A wire handle on a fibre module is bent from one length, and its two ends face each other in the middle of the grip with a 0.8 mm gap. Something has to join them, give the fingertip a softer edge and show by its blue colour that the module is for single-mode fibre.

Take the gap's middle as datum. The wire is 0.8 mm in diameter and straight for 5.7 mm to each side. When the handle shuts, this part lands on a metal face 0.7 mm behind the wire's centre line and acts as the stop. It must go on by hand, without glue, and stay on at 0 to 70 °C. We need 300,000 a year.

An elastic tube does all three jobs with one section, so I cut it from extruded blue TPU. The outside diameter is 1.4 because the stop face lies 0.7 behind the wire's centre. On the wire the tube swells to 1.45, so it touches 0.03 early: the soft wall gives by that much, or the grip stands 0.03 proud, which does no harm.

The bore is 0.7 on 0.8 wire. It stretches by 0.1, about 14%, and grips without glue. At 9.0 long it holds 4.1 of each wire end and stays 1.2 short of the bends on both sides. To fit it, push it onto one end as far as the bend, spring the other end aside and into the tube, and draw the tube back to the middle.

The part in FreeCAD (millimetres):

```python
"""Bail sleeve. Plastic tube, blue for single-mode fibre: pushed tight onto one end of the wire and drawn back over the other."""

import FreeCAD as App
import Part
from FreeCAD import Vector

SLEEVE_D, SLEEVE_BORE, SLEEVE_L = 1.4, 0.7, 9.0


def half_sleeve(direction):
    outer = Part.makeCylinder(SLEEVE_D / 2, SLEEVE_L / 2, Vector(0, 0, 0), direction)
    bore = Part.makeCylinder(SLEEVE_BORE / 2, SLEEVE_L / 2, Vector(0, 0, 0), direction)
    return outer.cut(bore)


result = half_sleeve(Vector(0, 1, 0)).fuse(half_sleeve(Vector(0, -1, 0)))
Part.show(result)
```
